Each side of a small worm gearbox is closed by one of these. It carries an axle bearing, keeps the oil in, and must let us set the bearing's preload.

Measured outward along the axle from the gearbox's middle:
- The worm wheel's teeth end at 11 mm.
- A 25 × 52 × 16.25 tapered roller bearing starts at 18 mm. Its outer ring goes in after the inner one is on the axle, so the cover must slide over it.
- The case's side face is at 42 mm, with a 112 mm bore, chamfered 0.5 mm, and four M5 threads on a 123 mm circle.
- The turning wheel hub, 44 mm across, starts at 50 mm.

The axle runs in a 30 mm sleeve, sealed by a 30 × 42 × 7 lip seal. One tyre on a kerb puts about 7 kN of radial load on the bearing. Sixteen a year.

Bearing, seal and case must share one axis, so the spigot and both seats are turned in one chucking, from 6061-T6.

A 5 mm flange of 136 mm diameter lies on the case over liquid gasket and leaves 3 mm to the hub. A 4 mm spigot centres it. Less its lead-in and the case's chamfer, 3 mm bears: 7,000 / (112 × 3) = 21 MPa, which aluminium takes easily.

From the spigot a 64 mm boss reaches inward to 18 mm from the middle, so it holds the bearing's full width with a 6 mm wall and stays 7 mm clear of the teeth. The 52 mm seat slides over the outer ring. It is 0.5 mm deeper than the bearing, and a shim fills that gap; a thicker or thinner one sets the preload.

The seal sits outside the bearing in a 42 mm seat, pressed in from inside against a 2 mm lip.

The model, in CadQuery:

```python
"""Gear cover. z runs outward along the axle. Its flange is set on liquid gasket, and keeps the oil in. It slides over the bearing's cup, and bears on it through a shim."""

import cadquery as cq

LEAD_IN = 0.5
SPIGOT_PLAY = 0.06
CLEARANCE = {3: 3.4, 4: 4.5, 5: 5.5, 6: 6.6, 8: 9, 10: 11}
GEAR_W = 84
GEAR_BORE, COVER_D, COVER_T, COVER_SPIGOT, COVER_BOSS, COVER_PCD = 112, 136, 5, 4, 64, 123
AXLE_BEARING = (25, 52, 16.25)
AXLE_BEARING_AT, AXLE_SEAL, AXLE_SHIM = 18, (30, 42, 7), (42, 51.9, 0.5)


def half_section(*points):
    """Half of a round piece's section, from (diameter, z) corners, to be revolved about Z."""
    return cq.Workplane("XZ").polyline([(d / 2, z) for d, z in points]).close()


face, seat = GEAR_W / 2, AXLE_BEARING_AT + AXLE_BEARING[2] + AXLE_SHIM[2]
top, spigot_tip = face + COVER_T, face - COVER_SPIGOT
spigot_d, bore_d = GEAR_BORE - SPIGOT_PLAY, AXLE_SEAL[0] + 4

cover = half_section(
    # flange
    (bore_d, top),
    (COVER_D, top),
    (COVER_D, face),
    # spigot, with a lead-in at its tip
    (spigot_d, face),
    (spigot_d, spigot_tip + LEAD_IN),
    (spigot_d - 2 * LEAD_IN, spigot_tip),
    # boss, with a lead-in at its tip
    (COVER_BOSS, spigot_tip),
    (COVER_BOSS, AXLE_BEARING_AT + LEAD_IN),
    (COVER_BOSS - 2 * LEAD_IN, AXLE_BEARING_AT),
    # bearing seat, with a lead-in at its mouth
    (AXLE_BEARING[1] + 2 * LEAD_IN, AXLE_BEARING_AT),
    (AXLE_BEARING[1], AXLE_BEARING_AT + LEAD_IN),
    (AXLE_BEARING[1], seat),
    # seal seat, with a lead-in at its mouth
    (AXLE_SEAL[1] + 2 * LEAD_IN, seat),
    (AXLE_SEAL[1], seat + LEAD_IN),
    (AXLE_SEAL[1], top - 2),
    (bore_d, top - 2),
).revolve(360, (0, 0, 0), (0, 1, 0))

# cover screws
cover = (
    cover.faces(">Z")
    .workplane(origin=(0, 0, 0))
    .polarArray(COVER_PCD / 2, 45, 360, 4)
    .hole(CLEARANCE[5])
)

result = cover
```
